The hub of a window operator's arm needs support from below, because the sloping teeth that drive it press it down on one side. Take the pivot axis and the top of the steel plate underneath as datum. The hub is 35 mm across with a 12.2 mm hole, and its flat underside runs 6.5 mm above the plate. The plate has a raised cone round the axis, 22 mm across at its foot, 16 mm at its top and 3 mm high. Over the hub's rim the housing has a ring of its own, 31 mm across inside and 35 mm outside; its face lies 9.7 mm above the plate, 0.2 mm clear of the 3 mm thick hub, and keeps the hub from lifting. At worst, on the right arm as the window shuts, the teeth push down with 1.14 kN, 22 mm from the axis; this counts the thread's lead and a greased friction of 0.1. The hub turns back and forth through 74°, greased, in damp air, for 10,000 cycles. A neighbouring post limits the radius to 18 mm. We need 100,000 a year.

The push lands 22 mm out, beyond the hub's own edge, so support near the pivot would let the hub tip. I put the bearing face as far out as the hub reaches: a ring 35 mm across and 1.9 mm wide at the top.

The hub bears hardest on the side of the teeth, with about 1.3 kN once its far edge is held down by the housing's ring. If a quarter of the rim carries that, the pressure is about 27 MPa, which acetal takes, as it yields at about 65 MPa and the hub turns slowly. Acetal also slides well on steel and does not rust.

The section is an L. A 2 mm wall rises 6.5 mm to the hub, and a 2 mm foot runs inward to a 22.4 mm bore. That bore centres the ring on the plate's cone with 0.2 mm all round, so it needs no fixing. Even walls and 1° of draft suit injection moulding, parted at the flat underside.

The part in OpenSCAD (millimetres):

```openscad
// Pivot washer. Lies on the plate round its pad, and carries the arm's hub at its rim.

$fn = 96;

PLATE_T = 1.5;
PAD_D = 16;
PAD_H = 3;
RING_W = 2;  // the slanted teeth would tilt a hub, so it lies between two rings at its rim
WASHER_PLAY = 0.4;
WASHER_DRAFT = 1;
ARM_Z = 8;
HUB_R = 17.5;

height = ARM_Z - PLATE_T;
bore = PAD_D / 2 + PAD_H + WASHER_PLAY / 2;

function lean(z) = z * tan(WASHER_DRAFT);

rotate_extrude()
    polygon([
        [bore, 0],
        [HUB_R, 0],
        [HUB_R - lean(height), height],
        [HUB_R - RING_W, height],
        [HUB_R - RING_W - lean(height - RING_W), RING_W],
        [bore + lean(RING_W), RING_W]
    ]);
```
